- Carries the front pivot of one lift arm on the side of a sealed camera mount.
- Datum: the mount's flat aluminium side, with the pivot axis square to it. The flat ends 5 mm above the axis, where the mount's 12 mm corner radius starts.
- The mount has two M4 threads, 10 mm either side of the pivot axis, and a 9 mm pocket 1.5 mm deep on the axis.
- The arm's bush flange starts 9.2 mm off the mount, the arm itself at 10.2 mm. The arm is 8 mm thick and sweeps across the block.
- Pivot pin: 316 stainless, 10 mm shoulder, M8 × 1 thread 9.5 mm long, set with medium thread lock.
- Worst load: 600 N along the arm, at any angle up to 45°.
- Sewage; 300 a year.

The pin needs thread depth that must not be cut into a sealed wall, and the arm stands off that wall anyway. A 9 mm block fills the gap, leaves 0.2 mm of play to the bush, and gives the pin its thread right through. The last half millimetre of pin runs into the mount's pocket.

The arm's middle is 14.2 mm from the mount, so 600 N tilts the block with 8.5 N m. The block's top 2 mm overhang the mount's rounded corner, so it bears only to 5 mm above the axis. Even if all of the load acted across the 14 mm side, each M4 would see 8,500 / (2 × 5) = 850 N, which is modest. The arm passes over the face, so the screw heads are countersunk flush.

I mill it from 316 flat bar, 31 × 14 mm with 2 mm corners. Stainless holds the fine thread through repeated removal and stands the sewage. Dry, it would gall on the stainless pin, so the threads are cleaned and given fresh thread lock each time.

The model, in build123d:

```python
"""Front pivot block."""

from build123d import *

LEFT, RIGHT = SIDES = (-1, 1)
CLEARANCE = {2: 2.4, 2.5: 2.9, 3: 3.4, 4: 4.5, 5: 5.5, 6: 6.6}
SUNK_HEAD = 2.24  # ISO 10642: head across, in thread diameters
BLOCK_L = 30
FRONT_BLOCK = (9, 14)
BLOCK_SCREWS = 10


def section(*points):
    """Half section of a round piece from (radius, z); a third number chamfers that corner."""
    outline = []
    for before, (r, z, *edge), after in zip(points[-1:] + points[:-1], points, points[1:] + points[:1]):
        here = Vector(r, z)
        outline += [here + (Vector(*other[:2]) - here).normalized() * edge[0] for other in (before, after)] if edge else [here]
    return Face(Wire.make_polygon([(p.X, 0, p.Y) for p in outline]))


def turned(*points):
    return Solid.revolve(section(*points), 360, Axis.Z)


def cut(places, cutter):
    with Locations(*places):
        add(cutter, mode=Mode.SUBTRACT)


def plain(d, depth, lead=0.0):
    """Flat-bottomed or through hole with a lead-in."""
    return turned((0, 0), (d / 2 + lead, 0), *([(d / 2, -lead)] if lead else []), (d / 2, -depth), (0, -depth))


def sunk(size, depth):
    """Clearance hole for an ISO 10642 head."""
    return plain(CLEARANCE[size], depth, (SUNK_HEAD * size - CLEARANCE[size]) / 2)


def rounded(length, width, radius):
    with BuildSketch() as outline:
        RectangleRounded(length, width, radius)
    return outline.face()


thick, height = FRONT_BLOCK
with BuildPart() as bearer:
    extrude(rounded(BLOCK_L + 1, height, 2), thick)
    cut([Pos(0, 0, thick)], plain(8, thick))  # M8 x 1
    cut([Pos(s * BLOCK_SCREWS, 0, thick) for s in SIDES], sunk(4, thick))

result = bearer.part
```
